The pinion drives a robot's base gearbox from the end of a servo motor's shaft. Stations are in mm from the motor's mounting face, minus toward the gearbox.

- Mesh: module 2, 32 teeth, 20°, ISO 1328 grade 6, 0.15 mm taken off each tooth for backlash. The teeth lie from −55 to −40, in oil; nothing may stand more than 5 mm in front of them.
- Shaft: its end face is at −24.5, 27 mm across, with a 15.00 mm ground socket to −2 and a 13.00 mm blind bore on to 8.5. This end is a collar 5 mm long, with a 24 mm neck behind it where a puller can hold the shaft. The shaft is tough but not hard.
- Load: 30 N m peak, and up to 1,000 N across the teeth at −47.5, turning at up to 4,500 rpm.
- It must be possible to pull it off again.
- Quantity: 4,000 a year.

With only 5 mm free in front, I leave out a nut and hold the pinion by its own shank. It is 16MnCr5: hard flanks over a tough core. The teeth are hobbed with stock, case-hardened, and their flanks ground true to the ground shank for grade 6.

The 15.04 mm shank is 21 mm long and 0.04 mm tight, good for about 120 N m by friction. A 13.08 mm knurled tip, 9 mm long, bites into the softer shaft as a second hold.

The weakest section is the 14.54 mm relief beside the shank's shoulder. There 1,000 N × 24.5 mm on 300 mm³ gives 82 MPa in bending, and 30 N m on 600 mm³ gives 50 MPa in torsion. Together that is √(82² + 3 × 50²) = 119 MPa. The bending reverses at every turn, so the measure is fatigue strength. The relief's corner at the shoulder, sharp in the model, must be turned with a 0.4 mm radius; the notch then raises the stress about 2.4 times, to 286 MPa, against some 390 MPa that the core bears in reversed bending.

A 24 mm hub bridges the distance to the shaft. Its last millimetre is only 21 mm across, which makes a gap for thin puller jaws. A 4 mm hole right through vents the blind socket, and its coned ends serve as grinding centres.

The model, in FreeCAD:

```python
"""Pinion. z = 0 is the plane of the mounting face. The hole through it vents the shaft's socket, and takes the grinder's centres."""

import math
import FreeCAD as App
import Part
from FreeCAD import Vector

LEAD_IN = 0.5
RELIEF_W, RELIEF_H = 1.5, 0.25  # undercut beside a shoulder that something seats on
MODULE, TEETH, BACKLASH = 2, 32, 0.15  # ISO 1328 grade 6: the flanks are ground after hardening, true to the shank
PINION_X, PINION_W, PINION_HUB_D = -55, 15, 24
PULLER_D, PULLER_W = 21, 1  # step between hub and collar that a puller's jaws enter
CENTRE_D, VENT_D = 7, 4
SHANK_D, SHANK_L, SHANK_TIGHT = 15, 21, 0.04  # ground in a ground socket, it holds 120 N m by friction
KNURL_D, KNURL_L, KNURL_TIGHT = 13, 9, 0.08  # the hard tip has a straight knurl, DIN 82 RAA 0.8, which seats itself in the shaft
TIP_X = -24.5


def polar(radius, angle):
    return radius * math.cos(math.radians(angle)), radius * math.sin(math.radians(angle))


def tan(angle):
    return math.tan(math.radians(angle))


def chamfered(corners):
    """The points (diameter, z) of a turned profile from its corners: (diameter, z), or (diameter, z, chamfer)."""
    points = []
    for before, (d, z, *size), after in zip(corners[-1:] + corners[:-1], corners, corners[1:] + corners[:1]):
        ways = [Vector((p[0] - d) / 2, p[1] - z, 0).normalize() * size[0] for p in (before, after)] if size else [Vector()]
        points += [(d + 2 * way.x, z + way.y) for way in ways]
    return points


def half_section(corners):
    points = [Vector(d / 2, 0, z) for d, z in chamfered(corners)]
    return Part.Face(Part.makePolygon(points + points[:1]))


def turned(section):
    return section.revolve(Vector(0, 0, 0), Vector(0, 0, 1), 360)


def relief(d, shoulder, way, deeper=-1):
    """Section of the undercut on a seat that runs from its shoulder in the way given; deeper is 1 in a bore."""
    floor, mouth = d + deeper * 2 * RELIEF_H, d - deeper * 0.2
    return half_section([(mouth, shoulder), (floor, shoulder), (floor, shoulder + way * RELIEF_W), (mouth, shoulder + way * RELIEF_W)])


def tangent_arc(start, tangent, end):
    """An arc from start to end that leaves start along the unit vector tangent."""
    chord = end - start
    bisector = tangent + chord * (1 / chord.Length)
    middle = start + bisector * (chord.Length / bisector.dot(bisector))
    return Part.Arc(start, middle, end).toShape()


def gear_outline(module, teeth, thinner, tip=1, root=1.25):
    """An involute wheel of 20 degrees, with a tooth on X; thinner is the backlash taken off each tooth."""
    pitch_r = module * teeth / 2
    base_r, tip_r, root_r = pitch_r * math.cos(math.radians(20)), pitch_r + tip * module, pitch_r - root * module
    involute = lambda r: math.degrees(math.tan(a := math.acos(base_r / r)) - a)
    half = lambda r: 90 / teeth - math.degrees(thinner / 2 / pitch_r) + involute(pitch_r) - involute(r)
    foot_r = max(base_r, root_r + 0.25 * module)
    flank = [(foot_r + (tip_r - foot_r) * k / 4, half(foot_r + (tip_r - foot_r) * k / 4)) for k in range(5)]
    heel = min(half(foot_r) + math.degrees(0.22 * module / root_r), 176 / teeth)
    edges = []
    for k in range(teeth):
        at = lambda r, a: Vector(*polar(r, 360 / teeth * k + a), 0)
        sides, feet = [], []
        for way in (-1, 1):
            curve = Part.BSplineCurve()
            curve.interpolate([at(r, way * a) for r, a in flank])
            side = curve.toShape()
            start = side.FirstParameter
            sides.append(side)
            feet.append(tangent_arc(side.valueAt(start), side.tangentAt(start) * -1, at(root_r, way * heel)))
        top = Part.Arc(at(tip_r, -half(tip_r)), at(tip_r, 0), at(tip_r, half(tip_r))).toShape()
        gap = Part.Arc(at(root_r, heel), at(root_r, 180 / teeth), at(root_r, 360 / teeth - heel)).toShape()
        edges += [feet[0], sides[0], top, sides[1], feet[1], gap]
    return Part.Face(Part.Wire(edges))


def pinion_corners():
    """Outside of the pinion's blank from its outer face, in stations."""
    tip, back, shank, knurl, step = MODULE * (TEETH + 2), PINION_X + PINION_W, SHANK_D + SHANK_TIGHT, KNURL_D + KNURL_TIGHT, TIP_X + SHANK_L
    hub = [(PINION_HUB_D + 2, back), (PINION_HUB_D, back + 1), (PINION_HUB_D, TIP_X - PULLER_W), (PULLER_D, TIP_X - PULLER_W), (PULLER_D, TIP_X)]
    return [(tip, PINION_X, LEAD_IN), (tip, back, LEAD_IN), *hub, (shank, TIP_X), (shank, step, LEAD_IN), (knurl, step), (knurl, step + KNURL_L, 1)]


end, cone = TIP_X + SHANK_L + KNURL_L, (CENTRE_D - VENT_D) / 2 / tan(30)
vent = [(CENTRE_D, end), (VENT_D, end - cone), (VENT_D, PINION_X + cone), (CENTRE_D, PINION_X)]
pinion = gear_outline(MODULE, TEETH, BACKLASH).translated(Vector(0, 0, PINION_X)).extrude(Vector(0, 0, PINION_W))
pinion = pinion.fuse(Part.makeCylinder(PINION_HUB_D, end - PINION_X, Vector(0, 0, PINION_X))).removeSplitter()
blank = [(d + 0.02 * (d > 2 * PINION_HUB_D), *rest) for d, *rest in pinion_corners()]
pinion = pinion.common(turned(half_section(vent + blank))).removeSplitter()
pinion = pinion.cut(turned(relief(SHANK_D + SHANK_TIGHT, TIP_X, 1))).removeSplitter()

result = pinion
Part.show(result)
```
